We need the floor of a towing robot, 60 a year, indoors. Datum: middle of its top face, x left, y rear.

- Side plates, 10 thick, stand on it at x ±185: M5 from below at y -120, -40, 40, 95; 4 mm dowels at y -80 and 70. One dowel may take a wheel's whole push, 374 N.
- A tow guide hangs below: M6 from above at (±45, 138), (±100, 122), (±160, 138); dowels at (±130, 130). It pulls with 365 N.
- Battery runners on top: M5 at x ±140, y -90, 0, 90. M5 stop screws reach into the floor at (±126.5, ±106.2).
- A tie plate below: M6 at y -139, x 0 and ±34.

Batteries lie flat on top. Covers close the ends at y ±150. Tyres start at x ±217. Dowel distances scatter by up to ±0.2.

Everything meets on one flat plane, so this is a laser-cut plate of 6061-T6, 384 x 300 x 6, with the screw holes drilled in a jig.

The thickness comes from the M6 heads. They must lie below the batteries, so I sink them an extra 0.8. The countersink is then 4.2 deep and leaves 1.8 of metal; a 4 mm plate would be cut through. A dowel's 374 N on 4 x 6 mm is 16 MPa.

Two round holes can't accept dowels whose distance scatters by ±0.2. Each of the three pairs therefore gets one reamed hole and one slot, 6 x 4.04, pointing at it. The slot gives almost 1 mm each way along the line and hardly any play across it. All are cut in one set-up on the mill.

The side plates' screws are countersunk from below. Runners and tie plate screw into threads in the plate, and the stop screws get 5.5 mm holes.

The model, in CadQuery:

```python
"""Base plate. The origin lies on the ground, 93 below the middle of the plate's top face; x is left, y rear and z up."""

import cadquery as cq

SIDES = (1, -1)
CLEARANCE = {3: 3.4, 4: 4.5, 5: 5.5, 6: 6.6, 8: 9, 10: 11}
SUNK_HEAD = 2.24  # ISO 10642: head over thread diameter
DOWEL = 4
DOWEL_SLOT = (6, DOWEL + 0.04)  # length, width: it takes up the scatter of two dowels' distance
BASE_Z, BASE_T, BASE_Y, SIDE_X, SIDE_T = 87, 6, 150, 180, 10
LOWER_COVER_X = 192
BASE_SCREW_Y, BASE_DOWEL_Y = (-120, -40, 40, 95), (-80, 70)
TIE_SCREWS = [(x, -139) for x in (-34, 0, 34)]
WEB_SCREWS, WEB_DOWELS = [(s * x, y) for s in SIDES for x, y in ((45, 138), (100, 122), (160, 138))], [(-130, 130), (130, 130)]
WEB_SCREW_SINK = 0.8  # their heads stay clear of the control battery
RUNNER_SCREW_X = 140
RUNNER_SCREW_Y = (-90, 0, 90)
PACK_STOP = (126.5, 106.2)

BASE_SCREWS = [(s * (SIDE_X + SIDE_T / 2), y) for s in SIDES for y in BASE_SCREW_Y]
SIDE_DOWELS = [[(s * (SIDE_X + SIDE_T / 2), y) for s in SIDES] for y in BASE_DOWEL_Y]  # pressed into the side plates; the base plate has their slots and holes
RUNNER_SCREWS = [(s * RUNNER_SCREW_X, y) for s in SIDES for y in RUNNER_SCREW_Y]
PACK_STOPS = [(s * PACK_STOP[0], end * PACK_STOP[1]) for end in SIDES for s in SIDES]  # with the two thumb screws in front out, the packs slide out

plate = (
    cq.Workplane("XY", origin=(0, 0, BASE_Z))
    .box(2 * LOWER_COVER_X, 2 * BASE_Y, BASE_T, centered=(True, True, False))
    .edges("|Z")
    .fillet(2)
)

# seen from below, y runs to the front
plate = (
    plate.faces("<Z")
    .workplane(origin=(0, 0, BASE_Z))
    .pushPoints([(x, -y) for x, y in BASE_SCREWS])
    .cskHole(CLEARANCE[5], SUNK_HEAD * 5, 90)
)

plate = (
    plate.faces(">Z")
    .workplane(origin=(0, 0, BASE_Z + BASE_T))
    .pushPoints(WEB_SCREWS)
    .cskHole(CLEARANCE[6], SUNK_HEAD * 6 + 2 * WEB_SCREW_SINK, 90)
    # for each pair of dowels: a reamed hole, and a slot that points at it
    .pushPoints(SIDE_DOWELS[1] + WEB_DOWELS[:1])
    .hole(DOWEL)
    .pushPoints(SIDE_DOWELS[0])
    .slot2D(*DOWEL_SLOT, angle=90)
    .cutBlind(-BASE_T)
    .pushPoints(WEB_DOWELS[1:])
    .slot2D(*DOWEL_SLOT)
    .cutBlind(-BASE_T)
    .pushPoints(RUNNER_SCREWS)
    .hole(5)
    .pushPoints(PACK_STOPS)
    .hole(CLEARANCE[5])
    .pushPoints(TIE_SCREWS)
    .hole(6)
)

result = plate
```
